Design one side of the cover round a robot thumb's drive; the other side meets it on the centre plane. Datum: the M1.6 screw hole in the drive frame's flank, 6 mm from that plane. Heights run to the thumb's tip, + is the pad side.
- Frame and motor inside: from -10.5 to +9.3.
- A pin end sticks out to 8.65 mm from the centre plane, at -5.7. It moves between heights 4.9 and 16.4.
- A flat link on that pin runs down beside the frame's flank, out to 7.25 mm from the centre plane, and moves with the pin. At the hole's height it keeps between -7.7 and -3.9; lower down it leans to the pad side.
- The thumb's tip needs the space above a line from height 8.8 at -14.2 to height 13.8 at +11.8.
- A silicone boot's cuff grips the cover up to height -7.5, and must not slip off as the thumb moves.
- Indoor use, handled often.
- 1,200 a year.

A thin, curved cover that people touch is a moulded ABS half-shell. Split on the centre plane, it leaves the mould sideways.

The wall is 1.1 mm. Outside, it stands 9.6 mm from the centre plane at the bottom and 10.1 mm higher up. Inside, the rounded section alone leaves the moving pin end less than 0.1 mm at the tightest place. That is too little: a moulded half varies by about 0.1 mm, and a hand presses the wall in further, so the pin can rub. So the inside has a groove along the pin's path, 3 mm wide, from height 3.5 to the upper edge, with its floor 9 mm from the centre plane. That gives the pin end 0.35 mm and leaves about 0.7 mm of wall at the thinnest place. After the moulding's 0.1 mm, 0.25 mm is left for the hand; how far a firm grip presses the wall in is to be tested on the first parts. The section is a rounded box, nearly square, because a true oval would touch the pin near the back.

One boss reaches in to the frame's flank and takes a countersunk M1.6 screw, so tightening it does not bend the wall. The upper edge is cut on a slope for the tip. Near the lower end, a bead 0.6 mm high runs round the outside, and the boot's cuff hooks behind it.

CAD program (CadQuery, mm):

```python
"""Thumb housing front. The origin lies on the centre plane, 25.8 mm above the brief's screw hole and 3.8 mm to its pad side.
y runs to the pad side, z to the thumb's tip, and this half lies at -x."""

import math
import cadquery as cq

FAR = 150  # longer than any piece
CLEAR = 1.8
SUNK_HEAD = 3.6
HOUSING_W = 12
THUMB_SCREW = (-3.8, -25.8)
THUMB_HOUSING = [(-41, 9.6, -15.5, 7), (-28, 9.8, -15.5, 6.8), (-18, 10.1, -15.5, 6.5), (-10, 10.1, -15.6, 5.8)]
THUMB_HOUSING_TOP, THUMB_HOUSING_FULL, THUMB_HOUSING_WALL = [(-18, -17), (8, -12)], 4, 1.1
BEAD_Z, BEAD_H = (-38.2, -37), 0.6  # the sleeve's cuff hooks over this bead on the thumb's housing
GROOVE_FLOOR, GROOVE_Y, GROOVE_Z = 9, (-11, -8), (-22.3, 0)  # room for the moving pin's end; it runs out at the upper edge


def polar(r, angle):
    return r * math.cos(math.radians(angle)), r * math.sin(math.radians(angle))


def blend(rows, at):
    """The row at this place, on curves through the rows that never overshoot them."""
    k = min(max(sum(r[0] <= at for r in rows) - 1, 0), len(rows) - 2)
    rates = [[(v - u) / (b[0] - a[0]) for u, v in zip(a, b)] for a, b in zip(rows, rows[1:])]
    slopes = [rates[0], *([2 * p * q / (p + q) if p * q > 0 else 0 for p, q in zip(a, b)] for a, b in zip(rates, rates[1:])), rates[-1]]
    h = rows[k + 1][0] - rows[k][0]
    t = (at - rows[k][0]) / h
    return [(1 + 2 * t) * (1 - t) ** 2 * a + t * (1 - t) ** 2 * h * p + t * t * (3 - 2 * t) * b + t * t * (t - 1) * h * q
            for a, b, p, q in zip(rows[k], rows[k + 1], slopes[k], slopes[k + 1])][1:]


def steps(start, end, count):
    return [start + (end - start) * k / count for k in range(count + 1)]


def oval(turn, full):
    """A point of the unit oval: 2 is a circle, 4 nearly a square."""
    c, s = polar(1, turn)
    r = (abs(c) ** full + abs(s) ** full) ** (-1 / full)
    return c * r, s * r


def housing_ring(z, inset, count=20):
    half, back, pad = blend(THUMB_HOUSING, z)
    points = [
        cq.Vector(a * (half - inset), (back + pad) / 2 + b * ((pad - back) / 2 - inset), z)
        for a, b in (oval(t, THUMB_HOUSING_FULL) for t in steps(0, 360, count)[:-1])
    ]
    edge = cq.Edge.makeSpline(points, periodic=True, parameters=list(range(count + 1)))
    return cq.Wire.assembleEdges([edge])


def housing_body(inset):
    heights = steps(THUMB_HOUSING[0][0] - inset, THUMB_HOUSING[-1][0] + inset, 5)
    return cq.Workplane(obj=cq.Solid.makeLoft([housing_ring(z, inset) for z in heights]))


HOUSING_HEAD = blend(THUMB_HOUSING, THUMB_SCREW[1])[0]

bead = cq.Solid.makeLoft([housing_ring(z, -rise) for z, rise in zip(BEAD_Z, (0.1, BEAD_H))])
boss = cq.Solid.makeCone(1.8, 2, 5, cq.Vector(-HOUSING_W / 2, *THUMB_SCREW), cq.Vector(-1, 0, 0))
room = housing_body(THUMB_HOUSING_WALL).cut(cq.Workplane(obj=boss))
other_half = cq.Workplane("XY").box(FAR, 2 * FAR, 2 * FAR, centered=(False, True, True))

groove = cq.Workplane("XY", origin=(-GROOVE_FLOOR, GROOVE_Y[0], GROOVE_Z[0])).box(
    GROOVE_FLOOR, GROOVE_Y[1] - GROOVE_Y[0], GROOVE_Z[1] - GROOVE_Z[0], centered=False
)

# A side view (y, z), drawn out evenly along x.
top = cq.Workplane("YZ").polyline([*THUMB_HOUSING_TOP, (8, 0), (-18, 0)]).close().extrude(FAR / 2, both=True)

# The screw's room, with its countersink and drill point.
screw = (
    cq.Workplane("XY", origin=(-HOUSING_HEAD, *THUMB_SCREW))
    .polyline([
        (-0.5, 0),
        (-0.5, SUNK_HEAD / 2),
        (0, SUNK_HEAD / 2),
        ((SUNK_HEAD - CLEAR) / 2, CLEAR / 2),
        (4, CLEAR / 2),
        (4 + 0.3 * CLEAR, 0),
    ])
    .close()
    .revolve(360, (0, 0, 0), (1, 0, 0))
)

result = (
    housing_body(0)
    .union(cq.Workplane(obj=bead))
    .cut(room)
    .cut(other_half)
    .cut(groove)
    .cut(top)
    .cut(screw)
)
```
